A machine's starter battery stands on a steel deck and is held down by a strap. This part keeps it from sliding sideways.

- Battery: 174 mm wide, 242 mm long and 190 mm high, 15 kg.
- The strap runs lengthways over the battery and comes down to the deck 121 mm from its middle at each end. It holds the battery down and lengthways.
- Deck: flat 3 mm steel sheet. A cabinet wall stands 123 mm from the battery's middle, on one long side.
- Sideways shocks of 2 g, from kerbs and rough ground.
- Water must not collect under the battery.
- The battery is lifted out upward.
- 60 a year.

Only sideways movement is left to stop, so two lips are enough. The tray is a shallow channel of 2 mm S235, laser-cut, folded twice and welded to the deck.

Inside it measures 177 mm, which gives the battery 1.5 mm on each side. A gap of 0.3 mm would be too tight for folded sheet: lips bent 1° too far each lean in 0.5 mm at the top, which would leave 173.6 mm, and the battery would jam. At 177 mm such lips leave 176 mm, and the battery lifts straight out. The lips rise 28 mm above the floor. A 2 g shock is 15 × 9.81 × 2 = 294 N; halfway up a lip that bends it with about 4 N m, or 27 MPa.

The channel is 226 mm long, shorter than the battery, so its ends stand 8 mm clear of the strap. They are open, and water runs out.

The model, in build123d:

```python
"""Battery tray."""

from build123d import *

BATTERY = (174, 242, 190)
FRONT = Plane.XZ


def polygon(corners):
    """A face through corners (u, v) or (u, v, radius)."""
    face = Face(Wire.make_polygon([c[:2] for c in corners]))
    for u, v, radius in (c for c in corners if len(c) == 3 and c[2]):
        face = face.fillet_2d(radius, [face.vertices().sort_by_distance((u, v, 0))[0]])
    return face


def bent_section(t, path, radius):
    """Sheet of thickness t on the left of a path, bent at each corner."""
    points = [Vector(*p) for p in path]
    ways = [(b - a).normalized() for a, b in zip(points, points[1:])]
    near, far = [], []
    for point, before, after in zip(points, [ways[0], *ways], [*ways, ways[-1]]):
        turn, middle = before.cross(after).Z, (before + after) / (1 + before.dot(after))
        radii = (0, 0) if abs(turn) < 1e-9 else (radius + t, radius) if turn > 0 else (radius, radius + t)
        near.append((point.X, point.Y, radii[0]))
        far.append((point.X - t * middle.Y, point.Y + t * middle.X, radii[1]))
    return polygon(near + far[::-1])


def strip(t, *path, radius=None):
    add(bent_section(t, path, radius or (t if t < 6 else 1.5 * t)))


wide, long, _ = BATTERY
with BuildPart() as part:
    with BuildSketch(FRONT):
        strip(2, (wide / 2 + 1.5, 30), (wide / 2 + 1.5, 2), (-wide / 2 - 1.5, 2), (-wide / 2 - 1.5, 30))  # room for lips that lean in
    extrude(amount=long / 2 - 8, both=True)

result = part.part
```
